- The upper member of a light jib crane's boom; it carries the pivot's housing at one end and the trolley track below.
- Datum: the slewing axis, and the chord's underside.
- Bearing housing on the axis: 65 mm body, with lands of 66.06 mm up to 7 mm above the underside and of 48.06 mm from 45 to 78.2 mm. It goes in from below; its 74 mm flange bears on the underside, and its top must stand proud of the chord.
- A grease nipple on the housing's back, 33 mm up, must be reachable from behind.
- Members that butt against the underside: a 76.2 mm square tube centred at 230 mm; 63.5 mm square tubes at 470, 1,054, 1,638 and 2,240 mm.
- Load: about 30 kN of tension near 500 mm, with bending between the members; 9.6 kN sideways at the housing.
- Nothing this long can be machined after welding.

Square tube gives flat faces for every butting member, so each end needs only a straight saw cut. I take S355 tube, 76.2 mm square with a 4.8 mm wall. Its inside is 66.6 mm wide, which just lets the 65 mm housing in; the next size down, 63.5 mm, would not. Thirty kilonewtons over about 1,310 mm² is 23 MPa, which leaves plenty for the bending.

The housing's two seats, 66 mm in the floor and 48 mm in the roof, are bored in line from below before welding. Each is 0.06 mm smaller than its land, for a press fit. The larger one takes nearly the whole width of the floor, so the housing has to fill it tightly.

The tube runs from 102 mm behind the axis to 2,277 mm, 5 mm past the last member. Its tail stays open for the grease gun.

CAD program (CadQuery, mm):

```python
"""Top chord. The origin is on the slewing axis at the tube's mid-height, 38.1 above the underside; the tip lies toward +x."""

import cadquery as cq

CHORD = 76.2
TUBE_WALL, TUBE_R = 4.8, 9.6
CHORD_TAIL = 102
CHORD_TIP = 2277
LOWER_HOLE = 66
UPPER_HOLE = 48


def square_tube(size, length, wall=TUBE_WALL, r=TUBE_R):
    """Along z from 0."""
    bore = (
        cq.Workplane("XY")
        .rect(size - 2 * wall, size - 2 * wall)
        .extrude(length)
        .edges("|Z")
        .fillet(r - wall)
    )
    return cq.Workplane("XY").rect(size, size).extrude(length).edges("|Z").fillet(r).cut(bore)


chord = (
    square_tube(CHORD, CHORD_TAIL + CHORD_TIP)
    .rotate((0, 0, 0), (0, 1, 0), 90)
    .translate((-CHORD_TAIL, 0, 0))
    .cut(cq.Workplane("XY").circle(UPPER_HOLE / 2).extrude(CHORD))
    .cut(cq.Workplane("XY").circle(LOWER_HOLE / 2).extrude(-CHORD))
)

result = chord
```
